Wanted: the motor pinion for the last axis of a robot wrist, where the tool turns.

The motor's shaft is 19 mm in diameter and 34 long from its shoulder. It has a 6 × 6 × 25 key, 2 from the shoulder and 2.5 proud, and an M8 thread in its end. A 28 mm washer and a screw go on that end. From the same shoulder, the driven wheel lies between 14 and 34; it has 33 teeth of module 2, 20°, and its axis is 57 from the shaft. The pinion enters with the motor through a 56 mm bore, which ends 46 from the shoulder.

The motor peaks at 15 N m and runs at up to 3,700 rpm, reversing often, in grease. Tooth flanks can't be ground here. Volume is 300 a year.

With the wheel's 33 mm taken from the centre distance, the pitch radius is 24: 24 teeth, 52 over the tips, which pass the 56 bore with 2 mm all round. They are 24 wide and overlap the wheel by 2 at each side. Peak tooth force is 15 / 0.024 = 625 N.

A 34 mm hub, 12 long, brings the teeth out from the shaft's shoulder to the wheel. The whole piece is 36 long, 2 more than the shaft, so the end washer clamps the pinion and not the shaft.

The keyway runs right through and can be broached. It leaves 4.7 mm of hub above it, and the key presses on its side with about 33 MPa at peak torque.

16MnCr5 is turned, broached, hobbed and case-hardened, and only the bore is ground, to 19.02. Each tooth is thinned by 0.1 mm for the unground flanks.

The part in CadQuery (millimetres):

```python
"""Flange pinion."""

import math
import cadquery as cq

PLAY = 0.04  # added to the keyway's width, and half of it to the bore's diameter
BACKLASH = 0.05  # of the module, each gear
KEYWAY = {5: 2.3, 6: 2.8, 10: 3.3}  # DIN 6885: depth in the hub, by width

module, count, width = 2, 24, 24
length, hub = 36, 34
bore, key_width = 19, 6
edge = 0.5

pitch_r = module * count / 2
tip_r = pitch_r + module


def around(count, start=0):
    return tuple(start + 360 * k / count for k in range(count))


def polar(radius, angle):
    return radius * math.cos(math.radians(angle)), radius * math.sin(math.radians(angle))


def tooth_space():
    """The space between two involute teeth, along +x, from z = 0 upward."""
    pressure = math.radians(20)
    base, root = pitch_r * math.cos(pressure), pitch_r - 1.25 * module
    at_base = (math.pi / 2 + BACKLASH) / count - math.tan(pressure) + pressure

    def half(radius):
        roll = math.acos(min(base / radius, 1))
        return math.degrees(at_base + math.tan(roll) - roll)

    out = tip_r + 0.5
    radii = [base + (out - base) * f for f in (0, 0.1, 0.3, 0.6, 1)]
    lower = [polar(r, -half(r)) for r in radii]
    upper = [polar(r, half(r)) for r in radii]
    return (
        cq.Workplane("XY")
        .moveTo(*polar(root, -half(root)))
        .lineTo(*lower[0])
        .spline(lower[1:], includeCurrent=True)
        .threePointArc((out, 0), upper[-1])
        .spline(upper[-2::-1], includeCurrent=True)
        .lineTo(*polar(root, half(root)))
        .threePointArc((root, 0), polar(root, -half(root)))
        .close()
        .extrude(width + 0.2)
    )


# Hub and toothed rim, with the bore
r = (bore + PLAY / 2) / 2
profile = [
    (r + edge, 0),
    (hub / 2 - edge, 0),
    (hub / 2, edge),
    (hub / 2, length - width),
    (tip_r, length - width),
    (tip_r, length),
    (r + edge, length),
    (r, length - edge),
    (r, edge),
]
gear = cq.Workplane("XZ").polyline(profile).close().revolve(360, (0, 0), (0, 1))

# The keyway of the hub, toward +x
keyway_top = bore / 2 + KEYWAY[key_width]
gear = gear.cut(
    cq.Workplane("XY").box(keyway_top, key_width + PLAY, length, centered=(False, True, False))
)

# Involute teeth; a tooth points along +x
space = tooth_space().translate((0, 0, length - width - 0.1))
for a in around(count, 180 / count):
    gear = gear.cut(space.rotate((0, 0, 0), (0, 0, 1), a))

result = gear
```
